A robot's lidar looks out through a 28 mm high slot in the skin. We need the ceiling of that slot, which hides the inside of the body; 200 a year.

The datum is the robot's axis, with x negative to the front; all is symmetrical in y. The ceiling's underside lies 28 mm above the deck, and the lidar's top at 27 mm, so it mustn't sag by more than 0.5 mm. The skin is formed from ABS sheet and leans inward as it rises: 1.5 mm above the ceiling's underside its inner face is a circle of 227.9 mm radius about x = -8, joined in front by a circle of 99.5 mm radius about x = -160.

The wall behind the lidar runs straight across at x = -165 between y = ±35, then back to x = -11.5, y = ±242 at its foot; its ends slant with the skin, so at the top it stops at x = -23.4, y = ±226.3. An air hood begins 12.3 mm behind its sloping faces. Supports with screw holes stand at x = -152.6, y = ±40.8 and x = -34.9, y = ±199.9.

It is in view, and gets wiped and fogged.

A flat plate does this job, so I laser-cut it from 1.5 mm 5052 aluminium. Its edges are broken by 0.3 mm, since a wiping hand reaches them, and it is powder coated white.

The outline follows the skin with a small gap: radius 227.5 mm about x = -8, and 98.7 mm about x = -160. At the plate's top edge, where the skin comes closest, that leaves 0.4 mm at the sides and 0.8 mm in front. The powder takes about 0.1 mm of it. The 0.7 mm left in front will do, but the 0.3 mm at the sides won't: a formed skin of this size easily strays by half a millimetre, so it can rub there. The large radius must come down from 227.5 to 227 mm. That leaves 0.8 mm after coating, and still covers the wall, whose top ends lie 226.8 mm from the same centre. The rear edge runs 12 mm behind the wall's visible face. It covers the wall and the supports, and stops 0.3 mm short of the air hood.

Four 4.5 mm holes match the supports. Their centres lie 5.5 mm from the rear edge, which leaves just over 3 mm of metal.

The front hangs free for about 106 mm beyond the first pair of screws. Under its own weight, a 1.5 mm strip of that length sags by about 0.03 mm, so the lidar keeps its 1 mm and no fold or rib is needed.

CAD program (build123d, mm):

```python
"""Slot roof. The origin lies on the robot's axis, level with the plate's underside, 28 mm above the deck."""

import math
from functools import cache
from build123d import *

SHELL_WALL = 3.3
SLOT_Z = 246
SLOT_H = 28
BROW_X, BROW = -160, [(84, 244, 0), (103, 264, 6), (103, 277, 6), (44, 336, 0)]  # the blister over the lidar: its axis; radius, height, blend
SHEET = 1.5  # thickness of this plate, and of the wall behind the lidar
SLOT_APEX, SLOT_SWEEP, SLOT_WALL_L = (-165, -35), 53.5, 258  # the wall behind the lidar: its corner, angle and length
GRILLE_FROM, GRILLE_L, GRILLE_T = 14, 184, 10
CLEAR = {3: 3.4, 4: 4.5, 5: 5.5, 6: 6.6, 8: 9}
FLIP = Rot(180, 0, 0)


def inner(frames, places):
    return [frame * place for frame in frames for place in places]


SLOT_LEFT = Pos(*SLOT_APEX, SLOT_Z) * Rot(0, 0, -SLOT_SWEEP)  # x along the wall, y behind it
SLOT_FRAMES = [SLOT_LEFT, Pos(0, 0, 2 * SLOT_Z + SLOT_H) * FLIP * SLOT_LEFT]
GRILLE_HOLES = [(GRILLE_FROM - 2, SHEET + GRILLE_T / 2), (GRILLE_FROM + GRILLE_L + 12, SHEET + GRILLE_T / 2)]
GRILLE_SPOTS = [tuple(at.position)[:2] for at in inner(SLOT_FRAMES, [Pos(*p) for p in GRILLE_HOLES])]


def holes(places, d):
    with Locations(*places):
        Circle(d / 2, mode=Mode.SUBTRACT)


def blended(points):
    """A polygon through (x, y, radius) corners."""
    with BuildSketch() as outline:
        Polygon(*[p[:2] for p in points], align=None)
        for x, y, *radius in points:
            if any(radius):
                fillet(outline.vertices().sort_by_distance((x, y, 0))[0], radius[0])
    return outline.sketch if outline.faces()[0].normal_at().Z > 0 else Sketch([-outline.faces()[0]])


def parallel(points, by):
    """The line that runs this far to the left of a line of corners, each with the sense of its turn."""
    ways = [(Vector(*b[:2]) - Vector(*a[:2])).normalized() for a, b in zip(points, points[1:])]
    out = []
    for point, a, b in zip(points, [ways[0], *ways], [*ways, ways[-1]]):
        spot = Vector(*point[:2]) + Vector(-a.Y - b.Y, a.X + b.X) * (by / (1 + a.dot(b)))
        out.append((spot.X, spot.Y, round(math.copysign(1, a.cross(b).Z)) * (abs(a.cross(b).Z) > 1e-6)))
    return out


def slot_wall_line(length=SLOT_WALL_L, behind=0):
    """The face of the wall behind the lidar, from the right end to the left."""
    left = [tuple((SLOT_LEFT * Pos(x, 0)).position)[:2] for x in (0, length)]
    return [p[:2] for p in parallel([(x, -y) for x, y in left[::-1]] + left, behind)]


@cache
def make_slot_roof():
    back = slot_wall_line(behind=12)
    with BuildSketch() as room:
        with Locations((-8, 0)):
            Circle(227.5)
        with Locations((BROW_X, 0)):
            Circle(BROW[2][0] - SHELL_WALL - 1)
    with BuildPart() as roof:
        with BuildSketch():
            add(blended([(-260, 260), (-260, -260), (back[-1][0], -260), *back[::-1], (back[0][0], 260)]))
            add(room.sketch, mode=Mode.INTERSECT)
            holes(GRILLE_SPOTS, CLEAR[4])
        extrude(amount=SHEET)
    return roof.part


result = make_slot_roof()
```
